- Middle reduction of a geared flap drive: 23/8 from the gear before it, 33/8 to the one after.
- It turns on a fixed, ground 2 mm pin between two bosses 14.4 mm apart. Heights count from the lower one.
- Driving pinion: acetal, 8 teeth, module 0.7, shifted +0.35 module and thickened by 0.15, 10.85 mm away, height 0 to 5, tapering downward by 0.5°.
- On the same axis as that pinion, a disc of 7.4 mm radius turns at heights 11 to 14.2.
- Output wheel: glass-filled nylon, 33 teeth, module 0.8, shifted −0.35 and slimmed by 0.1, 16.4 mm away, height 4.9 to 10.6, tapering downward by 0.5°.
- 218 mNm when the flap is blocked, at up to 85 °C.
- Greased; 600,000 a year.

With a 3.2 mm pitch radius, the 8-tooth pinion carries 218/3.2 = 68 N. Over 5.7 mm of shared face that is 68/(5.7 × 0.8 × 0.3), about 50 MPa. Acetal bears only some 33 MPa at 85 °C, so the part is moulded in PBT-GF30, which also differs from both mates.

The 23-tooth wheel sits at the bottom, 4.6 mm high, and is hollowed from below to a 1.5 mm web. Its teeth, slimmed for the stout driving pinion, see an estimated 63 MPa, to be tested. The output pinion above it is shifted by +0.35 module and leaves 1.4 mm between tooth root and bore. Both sets of teeth taper upward by 0.5°, which releases them from the mould and matches their mates.

Above the pinion only a 4.6 mm boss continues to the top. It passes the neighbouring disc with 1.1 mm to spare. The 2.1 mm bore runs the full length and keeps the wheel upright.

The model, in FreeCAD:

```python
"""Intermediate wheel."""

from math import acos, asin, atan2, cos, degrees, pi, radians, sin, tan
import FreeCAD as App
import Part
from FreeCAD import Vector

DRAFT = 0.7
PLAY = 0.1
ROOT_R = 0.5  # inside corners of mouldings
WALL = 1.5
MEDIUM = 0.7
COARSE = 0.8
MIDDLE_TEETH = 23
PINION_2_TEETH = 8
SHIFT = 0.35
STOUT_1 = 0.15
STOUT_2 = 0.1
BACKLASH = 0.1
TOOTH_ROOT_R = 0.38
TOOTH_DRAFT = 0.5  # opposite ways in each mesh, so that the flanks lie parallel
AXLE_D = 2
AXLE_BOSS_D = 4.6
GEAR_Z = 4.4
GEAR_TOP = 18.6
MIDDLE_H = 4.6
GEAR_HUB_D = 5
MIDDLE_RIM = 10.8
WHEEL_Z = 9.3
WHEEL_H = 5.7

ORIGIN = Vector(0, 0, 0)
UP = Vector(0, 0, 1)


def lean(height, angle=DRAFT):
    """How far a drafted face moves over this height."""
    return height * tan(radians(angle))


def drafted_disc(d, z0, z1):
    """A round boss from z0 to z1, narrowing by the draft."""
    height = abs(z1 - z0)
    way = Vector(0, 0, 1 if z1 > z0 else -1)
    return Part.makeCone(d / 2, d / 2 - lean(height), height, Vector(0, 0, z0), way)


def across(p):
    """The same point on the other side of the tooth gap."""
    return Vector(p.x, -p.y, p.z)


def drafted_slot(root, root_r, angle, reach, z0, z1):
    """The gap between the radial sides of two teeth, with its root fillets.

    It lies on +x, with its sides at +-angle, and widens from z0 to z1.
    """
    # Ends of the root fillet, on the radial line and on the root circle
    a = angle - asin(root_r / (root + root_r))
    centre = Vector((root + root_r) * cos(a), (root + root_r) * sin(a), 0)
    along = Vector(cos(angle), sin(angle), 0)
    normal = Vector(-sin(angle), cos(angle), 0)
    turn = pi / 2 + a - angle
    bend = angle + pi / 2 + turn / 2

    ends = []
    faces = []
    for z, grow in ((z0, 0), (z1, lean(z1 - z0, TOOTH_DRAFT))):
        level = Vector(0, 0, z)
        far = along * reach + normal * grow + level
        foot = centre + normal * (root_r + grow) + level
        middle = centre + Vector(cos(bend), sin(bend), 0) * (root_r + grow) + level
        heel = Vector((root - grow) * cos(a), (root - grow) * sin(a), z)
        outline = [
            Part.LineSegment(far, foot),
            Part.Arc(foot, middle, heel),
            Part.Arc(heel, Vector(root - grow, 0, z), across(heel)),
            Part.Arc(across(heel), across(middle), across(foot)),
            Part.LineSegment(across(foot), across(far)),
            Part.LineSegment(across(far), far),
        ]
        faces.append(Part.Face(Part.Wire([curve.toShape() for curve in outline])))
        ends.append((far, foot, heel))

    (far0, foot0, heel0), (far1, foot1, heel1) = ends
    side = Part.Face(Part.makePolygon([far0, foot0, foot1, far1, far0]))
    fillet = Part.LineSegment(foot0, foot1).toShape().revolve(centre, UP, degrees(turn))
    floor = Part.LineSegment(heel0, heel1).toShape().revolve(ORIGIN, Vector(0, 0, -1), degrees(2 * a))
    back = Part.Face(Part.makePolygon([far0, far1, across(far1), across(far0), far0]))
    for face in (side, fillet):
        faces += [face, face.mirror(ORIGIN, Vector(0, 1, 0))]
    return Part.makeSolid(Part.Shell(faces + [floor, back]))


def drafted_gear(m, z, shift, stout, z0, z1):
    """Teeth that narrow from z0 to z1, and have their thickness half way.

    20 degrees pressure angle; the flanks are arcs through the involute.
    """
    height = z1 - z0
    narrowing = lean(height, TOOTH_DRAFT)
    stout += narrowing / m
    root, tip = m * (z / 2 + shift - 1.25), m * (z / 2 + shift + 1)
    alpha = radians(20)
    base = m * z / 2 * cos(alpha)

    def flank(r):
        """Point on the upper side of a tooth gap that lies on +x."""
        roll = acos(min(base / r, 1))
        half = (pi / 2 + 2 * shift * tan(alpha) + stout - BACKLASH / 2) / z + tan(alpha) - alpha - tan(roll) + roll
        return Vector(r * cos(pi / z - half), r * sin(pi / z - half), 0)

    start = max(base, root + m / 2)
    low, middle, high = [flank(r) for r in (start, (start + tip) / 2, tip)]

    # The flanks run on a little past the tip, and a little below their start
    circle = Part.Circle(low, middle, high)
    centre, radius = circle.Center, circle.Radius
    inner, half_width = low.x - 0.1, high.y + 0.15
    flanks = Part.makeBox(tip + 1 - inner, 2 * half_width, height, Vector(inner, -half_width, z0))
    for y in (centre.y, -centre.y):
        flanks = flanks.cut(Part.makeCone(radius, radius - narrowing, height, Vector(centre.x, y, z0)))

    slot = drafted_slot(root, TOOTH_ROOT_R * m, atan2(low.y, low.x), tip + 1, z0, z1)
    gap = slot.fuse(flanks)

    # Flat, drafted tip of the tooth on +x
    flat = tip * cos(pi / z - atan2(high.y, high.x))
    profile = [(flat, z0), (tip + 1, z0), (tip + 1, z1), (flat - narrowing, z1), (flat, z0)]
    above_tip = Part.Face(
        Part.makePolygon([Vector(px, -m / 2, pz) for px, pz in profile])
    ).extrude(Vector(0, m, 0))

    body = Part.makeCylinder(tip + 0.05, height, Vector(0, 0, z0))
    for i in range(z):
        body = body.cut(above_tip.rotated(ORIGIN, UP, i * 360 / z))
        body = body.cut(gap.rotated(ORIGIN, UP, (i + 0.5) * 360 / z))
    return body


def recess(rim_d, hub_d, height):
    """The hollow between a wheel's rim and its hub, which leaves a web of one wall."""
    ring = drafted_disc(rim_d, 0, height - WALL).cut(drafted_disc(hub_d, height, 0))
    top_edges = [e for e in ring.Edges if e.BoundBox.ZMin > height - WALL - 0.01]
    return ring.makeFillet(ROOT_R, top_edges)


# Intermediate wheel under its pinion
wheel = drafted_gear(MEDIUM, MIDDLE_TEETH, -SHIFT, -STOUT_1, 0, MIDDLE_H)
wheel = wheel.cut(recess(MIDDLE_RIM, GEAR_HUB_D, MIDDLE_H))
pinion = drafted_gear(COARSE, PINION_2_TEETH, SHIFT, STOUT_2, MIDDLE_H, WHEEL_Z + WHEEL_H - GEAR_Z)
boss = drafted_disc(AXLE_BOSS_D, MIDDLE_H, GEAR_TOP - GEAR_Z)
bore = Part.makeCylinder((AXLE_D + PLAY) / 2, GEAR_TOP - GEAR_Z)

result = wheel.fuse(pinion).fuse(boss).cut(bore).removeSplitter()
Part.show(result)
```
